We need a carrier for the ear tag antenna of a milking stall. Take the middle of the antenna's back as the datum. The antenna is 702 x 84 mm, 35 mm thick, weighs 1.8 kg, and has M5 threads 12 mm deep at ±110 and ±330 mm along and ±22 mm up. It hangs under a stainless steel beam: the beam's lower edge is 45 mm above the datum, and its flat upright face, which is free for you, goes on upward from there. The antenna goes on the cow's side and is screwed on from the other. A post stands 363 mm to one side of the datum. Cows rub against the antenna, and the stall is hosed down daily. 1,000 a year.

The load is small, 18 N and a cow's rubbing, so one flat sheet does: 304 stainless, 2 mm, laser-cut with its holes and welded to the beam. It is 722 mm long, which covers the antenna with 10 mm to spare at each end and stays 2 mm off the post. Its height is 110 mm: 90 behind the antenna, and 20 that lap the beam's face for the weld.

The eight holes are 5.8 mm, the coarse clearance for M5, because the weld along one edge can pull the sheet slightly out of true. There are no folds to hold dirt. The sheet's two lower corners stand bare 10 mm beyond the antenna's ends, where square ones could cut a cow or a hand. They are rounded to a radius of 10 mm, which still covers the antenna. The upper two stand out from the beam's face by the sheet's 2 mm, and have the same radius. All edges are deburred before the sheet is welded on. Steel behind an antenna can shorten its range, and that must be tested with tags.

The part in build123d (millimetres):

```python
"""Antenna plate. The origin is the middle of the antenna's back; y points down, and z away from the antenna."""

import math
from build123d import *

def rect(u0, u1, v0, v1, r=0):
    corners = [(u0, v0), (u1, v0), (u1, v1), (u0, v1)]
    return [(*corner, r) for corner in corners] if r else corners


def grid(us, vs):
    return [(u, v) for u in us for v in vs]


SHEET_T = 2
ANTENNA_W = 722
ANTENNA_H = 90
ANTENNA_LAP = 20
ANTENNA_CORNER_R = 10  # cows rub here; all edges are deburred too
ANTENNA_SCREWS, ANTENNA_HOLE = grid((-330, -110, 110, 330), (-22, 22)), 5.8  # the coarse clearance hole for M5


def outline(points, closed=True):
    """A wire through points; a corner given as (u, v, radius) is rounded."""
    return rounded([Vector(p[0], p[1]) for p in points], [p[2] if len(p) > 2 else 0 for p in points], closed)


def rounded(corners, radii, closed):
    stops = []
    for k, (corner, radius) in enumerate(zip(corners, radii)):
        if not radius:
            stops.append((corner, None, corner))
            continue
        back, on = (corners[k - 1] - corner).normalized(), (corners[(k + 1) % len(corners)] - corner).normalized()
        half = math.acos(back.dot(on)) / 2
        reach, crown = radius / math.tan(half), radius / math.sin(half) - radius
        stops.append((corner + back * reach, corner + (back + on).normalized() * crown, corner + on * reach))
    edges = []
    for k, (first, crown, last) in enumerate(stops):
        if crown is not None:
            edges.append(Edge.make_three_point_arc(first, crown, last))
        following = stops[(k + 1) % len(stops)][0]
        if (closed or k + 1 < len(stops)) and (following - last).length > 1e-6:
            edges.append(Edge.make_line(last, following))
    return Wire(edges)


def plate(plane, points, thickness, mode=Mode.ADD):
    """An outline on a plane, extruded along its normal."""
    with BuildSketch(plane) as sketch:
        add(Face(outline(points)))
    extrude(sketch.sketch, amount=abs(thickness), dir=plane.z_dir * math.copysign(1, thickness), mode=mode)


def bosses(plane, spots, d, height, mode=Mode.ADD):
    with BuildSketch(plane) as sketch:
        with Locations(*spots):
            Circle(d / 2)
    extrude(sketch.sketch, amount=height, mode=mode)


def holes(plane, spots, d, depth):
    bosses(plane, spots, d, depth, Mode.SUBTRACT)


with BuildPart() as piece:
    plate(Plane.XY, rect(-ANTENNA_W / 2, ANTENNA_W / 2, -ANTENNA_H / 2 - ANTENNA_LAP, ANTENNA_H / 2, ANTENNA_CORNER_R), SHEET_T)
    holes(Plane.XY, ANTENNA_SCREWS, ANTENNA_HOLE, SHEET_T)

result = piece.part
```
